Interference leaks through the gap between a transceiver's metal body, 13.55 × 8.55 mm, and its cage opening, 14 × 8.95 mm; this part must bridge it on the top and both sides. Measured in mm from the cage stop, centreline and body underside, it lies in recesses whose floors are 6.55 out at the sides and 8.35 up on top, wrapping the body from 0 to 5.5 behind the stop, with side recesses running on to 4.1 ahead and a top recess 11.7 wide back to 23.5. There, slits from 1.3 to 4.9 either side of centre, parted by a lug that begins 22.1 behind the stop, lead under a rib whose lower face is 7.7 up; the side walls' lower rim is 0.2 up, and the edge of the body's bottom cover lies 5.7 out beside it. Behind each side contact the body has a pocket with its floor 6.05 out, from 2.3 ahead of the stop to 4.1 behind it and from 1.95 to 5.65 up. The body rests on the cage floor, can shift 0.22 sideways, and is inserted rear first about fifty times. Yearly need: 200,000.

The contacts must stand beyond the opening, yet give way inside a recess only 0.2 mm deep. I use 0.12 mm stainless spring steel 301 from a progressive die, with the contacts cut from the same sheet.

Two arches on top rise to 9.23 mm, 0.28 above the opening. One finger on each side reaches 7.32 mm from centre, 0.32 beyond it. All are rooted at the rear, so insertion slides over the root first and the free ends do not catch.

A finger about 2.4 mm wide and 3.9 mm long has a rate of about 3.4 N/mm, so it presses with 1.1 N. Its stress is about 730 MPa with the body centred and 1250 MPa with the body hard over, or 1300 MPa if the root settles on the recess floor and the finger bends over its pocket's rear edge. This calls for extra-hard strip. The far finger then stays pressed in by about 0.1 mm; with its crest 0.1 mm lower it would end 0.005 mm short of the cage and lose contact. The roots lie 4.5 behind the stop, because fingers 0.4 mm shorter would reach about 1550 MPa. The near finger's tip travels 0.88 mm and has 1.0 mm to its pocket's floor. A tip 0.6 mm longer would need 1.0 mm and have only 0.8, which would strain the finger further.

The rear ends dip through the slits and hook under the rib. The sides, bent 1° further in than they sit, snap their lower hooks under the rim.

The model, in CadQuery:

```python
"""Grounding spring clip, as it sits on the body. x from the centreline, y from the cage stop to the rear, z from 0.9 below the body's underside."""

from math import radians, sin, tan
import cadquery as cq

HALF_W = 13.55 / 2
BOTTOM_Z = 0.9
CEILING_Z = 8.6
RECESS_Z = 9.25
COVER_T = 0.2
RIM_Z = BOTTOM_Z + COVER_T
CLIP_R, CLIP_T, CLIP_X, CLIP_Y, HOOK_X = 0.5, 0.12, 6.66, (0.5, 5.4), 5.85
CLIP_Z, HOOK_Z = RECESS_Z + CLIP_T / 2, RIM_Z - CLIP_T / 2  # the hooks lie beside the cover, within the body's height
FLAP_Y, FLAP_Z, FLAP_CORNER, FLAP_RELIEF = -3.8, (1.1, 8.1), 1.3, (0.1, 1.8)
PLATE_X, PLATE_Y, PLATE_END_X, LUG_X, LUG_Y = 5.6, (0.1, 7.4, 20.6), 4.7, 1.3, 22.1
TUCK_Y = (22.4, 23.1, 24.1)
TUCK_R = 0.75
ARCH_X, ARCH_W, ARCH_Y, ARCH_ANGLE, ARCH_R, SLIT = 2.4, 2.3, (8.8, 19.2), 15, 18, 0.35
FINGER_Z, FINGER_Y, FINGER_W, WINDOW_W, CREST_Y = 4.7, (-1.7, 3.1), (1.7, 2.6), (2.8, 3.7), (-0.6, 0.6)
FINGER_OUT, ROOT_Y, ROOT_SLIT = 0.6, 4.5, 0.25  # slits lengthen the finger, so that it springs back when pressed flush
CLIP_SECTION = [(0, CLIP_Z), (CLIP_X, CLIP_Z), (CLIP_X, HOOK_Z), (HOOK_X, HOOK_Z)]
FLAP_PLAN = [(CLIP_Y[0], FLAP_Z[1]), (FLAP_Y + FLAP_CORNER, FLAP_Z[1], 0.5), (FLAP_Y, FLAP_Z[1] - FLAP_CORNER, 0.5), (FLAP_Y, FLAP_Z[0], 0.5),
             (FLAP_RELIEF[0], FLAP_Z[0], 0.1), (*FLAP_RELIEF, 0.1), (CLIP_Y[0], FLAP_RELIEF[1])]
BROW_PLAN = [(0, PLATE_Y[0]), (PLATE_X, PLATE_Y[0], 0.15), (PLATE_X, CLIP_Y[0])]
PLATE_PLAN = [(PLATE_X - 0.4, CLIP_Y[1]), (PLATE_X - 0.4, PLATE_Y[1], 0.15), (PLATE_X, PLATE_Y[1], 0.15), (PLATE_X, PLATE_Y[2], 0.3), (PLATE_END_X, PLATE_Y[2], 0.3)]
TUCK_X, NOTCH_Y = (LUG_X + 0.2, PLATE_END_X), LUG_Y - 0.2
TUCK_PATH = [(NOTCH_Y, CLIP_Z), (TUCK_Y[0], CLIP_Z), *[(y, CEILING_Z - CLIP_T / 2) for y in TUCK_Y[1:]]]
ARCH_RISE = (ARCH_Y[1] - ARCH_Y[0]) / 2 * tan(radians(ARCH_ANGLE))
ARCH_PATH = [(ARCH_Y[1] + 0.3, CLIP_Z), (ARCH_Y[1], CLIP_Z), (sum(ARCH_Y) / 2, CLIP_Z + ARCH_RISE), (ARCH_Y[0], CLIP_Z)]
FINGER_PATH = [(CLIP_X, ROOT_Y), (CLIP_X, FINGER_Y[1] - 0.3), *[(CLIP_X + FINGER_OUT, y) for y in CREST_Y[::-1]], (CLIP_X + 0.45, FINGER_Y[0] + 0.7)]  # the short tip clears its pocket's floor
FINGER_PLAN = [*[(w / 2, y) for w, y in zip(FINGER_W, FINGER_Y)], (FINGER_W[1] / 2, ROOT_Y)]
WINDOW_PLAN = [*[(w / 2, y, 0.15) for w, y in zip(WINDOW_W, FINGER_Y)], *[(FINGER_W[1] / 2 + ROOT_SLIT, y) for y in (FINGER_Y[1], ROOT_Y)]]


def outline(plane, *corners):
    """A polygon through (u, v) or (u, v, radius) corners, whichever way they run."""
    points = [cq.Vector(c[0], c[1]) for c in corners]
    pieces = []
    for i, (u, v, *r) in enumerate(corners):
        if not r:
            pieces.append([(u, v)])
            continue
        p = points[i]
        a = (points[i - 1] - p).normalized()
        b = (points[(i + 1) % len(points)] - p).normalized()
        half = a.getAngle(b) / 2
        reach = r[0] / tan(half)
        middle = p + (a + b).normalized() * (r[0] / sin(half) - r[0])
        pieces.append([(q.x, q.y) for q in (p + a * reach, middle, p + b * reach)])

    wire = plane.moveTo(*pieces[0][-1])
    for start, *arc in pieces[1:] + pieces[:1]:
        wire = wire.lineTo(*start)
        if arc:
            wire = wire.threePointArc(*arc)
    return wire.close()


def both_sides(half):
    return [*half, *[(-u, *rest) for u, *rest in reversed(half)]]


def strip(plane, path, t, radii):
    """The section of bent sheet: path is its middle line, radii are inside, one per bend."""
    points = [cq.Vector(*p) for p in path]
    runs = [(b - a).normalized() for a, b in zip(points, points[1:])]
    normals = [cq.Vector(-d.y, d.x) for d in runs]
    sides = []
    for s in (t / 2, -t / 2):
        first, last = points[0] + normals[0] * s, points[-1] + normals[-1] * s
        side = [(first.x, first.y)]
        for p, m, n, r in zip(points[1:], normals, normals[1:], radii):
            q = p + (m + n) * (s / (1 + m.dot(n)))
            inside = m.cross(n).z * s > 0
            side.append((q.x, q.y, r if inside else r + t))
        sides.append([*side, (last.x, last.y)])
    return outline(plane, *sides[0], *reversed(sides[1]))


# right half: band with its hook, flap and top plate
band = strip(cq.Workplane("XZ", origin=(0, CLIP_Y[1], 0)), CLIP_SECTION, CLIP_T, [CLIP_R] * 2).extrude(CLIP_Y[1] - CLIP_Y[0])
flap = outline(cq.Workplane("YZ", origin=(CLIP_X, 0, 0)), *FLAP_PLAN).extrude(CLIP_T / 2, both=True)
plate = (
    outline(cq.Workplane("XY", origin=(0, 0, CLIP_Z)), *BROW_PLAN, *PLATE_PLAN, (PLATE_END_X, NOTCH_Y), (0, NOTCH_Y))
    .moveTo(ARCH_X, (sum(ARCH_Y) - 0.5) / 2)
    .rect(ARCH_W + 2 * SLIT, ARCH_Y[1] - ARCH_Y[0] + 0.9)
    .extrude(CLIP_T / 2, both=True)
)

# hooked end and arch
tuck = strip(cq.Workplane("YZ", origin=(TUCK_X[0], 0, 0)), TUCK_PATH, CLIP_T, [TUCK_R] * 2).extrude(TUCK_X[1] - TUCK_X[0])
arch = strip(cq.Workplane("YZ", origin=(ARCH_X, 0, 0)), ARCH_PATH, CLIP_T, [CLIP_R, ARCH_R]).extrude(ARCH_W / 2, both=True)

# side window and finger
window = outline(
    cq.Workplane("YZ", origin=(CLIP_X, 0, FINGER_Z)), *[(y, z, *r) for z, y, *r in both_sides(WINDOW_PLAN)]
).extrude(CLIP_T, both=True)
finger_plan = outline(
    cq.Workplane("YZ", origin=(0, 0, FINGER_Z)), *[(y, z) for z, y in both_sides(FINGER_PLAN)]
).extrude(2 * HALF_W)
finger = (
    strip(cq.Workplane("XY", origin=(0, 0, FINGER_Z)), FINGER_PATH, CLIP_T, [CLIP_R] * 3)
    .extrude(FINGER_W[1] / 2, both=True)
    .intersect(finger_plan)
)

clip = band.union(flap).union(plate).union(tuck).union(arch).cut(window).union(finger)

result = clip.union(clip.mirror("YZ"))
```
